The visible face of a robot's upper drawer: it closes an opening in the curved body and takes a leaning guest's push of 250 N.

- Datum: the underside of the drawer's steel floor, on the robot's vertical axis.
- Opening: 324 mm wide. Its lower edge is at -14.5 mm, rising to -4.5 in the middle. Its upper edge is at 172 at the sides and 194 at x = ±70, and dips to about 180 round a camera window.
- The body's outer face is 184 to 189 mm ahead of the axis at the middle and curves back to the sides.
- Behind it stands the drawer's steel wall, 166 mm ahead of the axis and 144 mm high. Screws come through it at x = ±122, height 30, and x = ±130, height 104.
- A 6 mm wide sponge strip is bonded round the back.
- Indoors, wiped daily, lavender like the body; 1,500 a year.

The face must continue a double-curved body and carry ribs and screw bosses behind, which at 1,500 a year points to injection moulding. ABS takes paint well, and the lavender is sprayed on.

The skin is 3.5 mm thick and stays 1.2 mm inside the opening at the sides and below, and 1.0 to 1.5 mm along the upper edge. Its outer edge is rounded by 1 mm for fingers.

A push should end in the steel wall, not in the screws. So five level and eight upright ribs fill the space of about 16 mm behind the skin and bear on the wall; only the top level one stands above it. The largest cell between them is 32 x 50 mm. The ribs are 1.2 mm at the tip and about 1.5 mm at the skin, under half its thickness, which keeps sink marks down.

Four short bosses for 4.2 mm thread-forming screws hold the front in place. Only a push beyond the wall's edges loads them, most of all on the top 50 mm, where the front tips about the wall's top. 250 N at the highest point, 50 mm above the wall's flat, pulls with 250 x 50 / 37 = 340 N on the upper two screws, 37 mm below that line, and the nearer one takes about 260 N. Its thread, 8 mm deep in ABS, holds over 1000 N. The gate sits on the lower edge.

The model, in CadQuery:

```python
"""Upper drawer front.

The front is -y, and z counts from the ground: the underside of the drawer's steel floor, the brief's datum, is at z = 676.
The cradle is the drawer's steel body, with that floor and the wall behind this front.
"""

import math
import cadquery as cq

SIDES = (1, -1)  # the robot's left, then its right


def pair(x, y):
    return [(side * x, y) for side in SIDES]


DOOR_WALL = 3.5
DRAFT, BOSS_DRAFT = 1.5, 0.6
PILOT = {2.9: 2.3, 4.2: 3.3}  # cored holes for thread-forming screws
BOSS_D = {2.9: 5.8, 4.2: 7.6}
BASE_R = 250
BODY_Z = 358
BODY = [(350, 236, 238, 0.56), (450, 209, 204, 0.76), (550, 189, 188, 0.93), (650, 182, 184, 1),
        (750, 186, 186, 1), (850, 193, 189, 1), (950, 198, 191, 1)]
DOOR_X, DOOR_GAP, DOOR_ROUND, DOOR_EDGE_ROUND = 162, 1.2, 10, 1
DOOR_SHOULDER_Z, DOOR_PEAK = 848, (70, 870)
DOOR_RIB, DOOR_RIB_DRAFT, DOOR_RIB_REACH = (1.2, 19), 0.5, 135  # thick at its tip, and deep at most
DOOR_RIB_X, DOOR_RIB_Z = (16, 48, 80, 110), (684, 725, 765, 815, 840)
BELT_Z = 647
BELT_H = 24
BELT_BULGE = (54, 22)
BELT_BORDER, BELT_BLEND = 2.5, 40
WINDOW_FOOT = (55, 858)
WINDOW_ARCH_Z = 864
WINDOW_ROUND = 3
HEAD_Z = 904
DRAWER_PITCH = 270
CRADLE_H = 48
CRADLE_FRONT = -166
CRADLE_Z = BODY_Z + DRAWER_PITCH + CRADLE_H
FRONT_SCREWS = pair(122, 30) + pair(130, 104)  # where the skin comes near the cradle


def pins(points, d, length, draft):
    """Round pins from the cradle's wall toward the skin; with draft they widen as they go."""
    pin = cq.Solid.makeCone(d / 2, d / 2 + length * math.tan(math.radians(draft)), length)
    return (
        cq.Workplane("XZ", origin=(0, CRADLE_FRONT, CRADLE_Z))
        .pushPoints(points)
        .eachpoint(lambda loc: pin.moved(loc), True)
    )


def half_outline(width, depth, fullness, z, start=0, draft=DRAFT):
    """The front half of a section, from y = start round to y = start. Its sides lean in by the draft."""
    reach = 3 * fullness * (depth + start)
    lean = reach * math.tan(math.radians(draft))
    left, right = cq.Vector(width, start, z), cq.Vector(-width, start, z)
    curve = cq.Edge.makeSpline(
        [left, cq.Vector(0, -depth, z), right],
        tangents=[cq.Vector(-lean, -reach, 0), cq.Vector(-3 * fullness * width, 0, 0), cq.Vector(-lean, reach, 0)],
        parameters=[0, 1, 2],
        scale=False,
    )
    return cq.Wire.assembleEdges([curve, cq.Edge.makeLine(right, left)])


def skin(inset=0):
    """The front half of the body, inset from its outer face. It runs past the seam, the ring and the head."""
    sections = [half_outline(width - inset, depth - inset, full, z, start=2) for z, width, depth, full in BODY]
    return cq.Workplane(obj=cq.Solid.makeLoft(sections))


def door_outline(gap=0):
    """The opening of a drawer, or with gap the front that shuts it."""
    x = DOOR_X - gap
    edge = BELT_Z + BELT_H / 2 + BELT_BORDER + gap
    rest = [(x, DOOR_SHOULDER_Z - gap), (DOOR_PEAK[0], DOOR_PEAK[1] - 1.3 * gap),
            (WINDOW_FOOT[0] + 2, WINDOW_FOOT[1] - BELT_BORDER - 1.3 * gap)]
    outline = (
        cq.Workplane("XZ")
        .moveTo(-BELT_BULGE[0], edge)
        .threePointArc((0, BELT_Z + BELT_BULGE[1] + BELT_BORDER + gap), (BELT_BULGE[0], edge))
        .lineTo(x, edge)
    )
    for u, v in rest:
        outline = outline.lineTo(u, v)
    outline = outline.threePointArc((0, WINDOW_ARCH_Z - BELT_BORDER - gap), (-rest[-1][0], rest[-1][1]))
    for u, v in [rest[1], rest[0], (x, edge)]:
        outline = outline.lineTo(-u, v)
    door = cq.Face.makeFromWires(outline.close().val())

    blends = [((BELT_BULGE[0], edge), BELT_BLEND - BELT_BORDER - gap)]
    blends += zip(rest, (DOOR_ROUND - gap, DOOR_ROUND - gap, WINDOW_ROUND + BELT_BORDER + gap))
    for corner, radius in blends:
        corners = [
            cq.Workplane(obj=door).vertices(cq.selectors.NearestToPointSelector((u, 0, v))).val()
            for u, v in pair(*corner)
        ]
        door = door.fillet2D(radius, corners)
    return door


def door_rib(plane, at, ends):
    """A rib that grows by its draft from the cradle's wall toward the skin; plane lies across it, with its x along y."""
    half, reach = DOOR_RIB[0] / 2, BASE_R + CRADLE_FRONT
    root = half + reach * math.tan(math.radians(DOOR_RIB_DRAFT))
    return (
        cq.Workplane(plane)
        .workplane(offset=ends[0])
        .polyline([(-BASE_R, at - root), (CRADLE_FRONT, at - half), (CRADLE_FRONT, at + half), (-BASE_R, at + root)])
        .close()
        .extrude(ends[1] - ends[0])
    )


panel = (
    cq.Workplane(obj=cq.Solid.extrudeLinear(door_outline(DOOR_GAP), cq.Vector(0, -BASE_R - 10, 0)))
    .intersect(skin())
    .cut(skin(DOOR_WALL))
)
# the outer one of the two large faces
panel = panel.faces().sort(lambda face: face.Area())[-2:].faces("<Y").edges().fillet(DOOR_EDGE_ROUND)

ribs = [door_rib("YZ", z, (-BASE_R, BASE_R)) for z in DOOR_RIB_Z]
across = cq.Plane(origin=(0, 0, 0), xDir=(0, 1, 0), normal=(0, 0, 1))
for x in DOOR_RIB_X:
    for side in SIDES:
        ribs.append(door_rib(across, side * x, (DOOR_RIB_Z[0], DOOR_RIB_Z[-1])))
front = ribs[0]
for rib in ribs[1:]:
    front = front.union(rib)

plan = (
    cq.Workplane("XY")
    .polyline(pair(-DOOR_RIB_REACH - 15, -BASE_R) + pair(DOOR_RIB_REACH, CRADLE_FRONT))
    .close()
    .extrude(HEAD_Z)
)
front = front.intersect(plan).cut(skin(DOOR_WALL).translate((0, DOOR_RIB[1], 0)))

# cored bosses for thread-forming screws, from their seats toward the skin
front = front.union(pins(FRONT_SCREWS, BOSS_D[4.2], 20, BOSS_DRAFT))
front = front.cut(pins(FRONT_SCREWS, PILOT[4.2] + 0.15, 20, -BOSS_DRAFT))

result = front.intersect(skin(DOOR_WALL - 1)).union(panel)
```
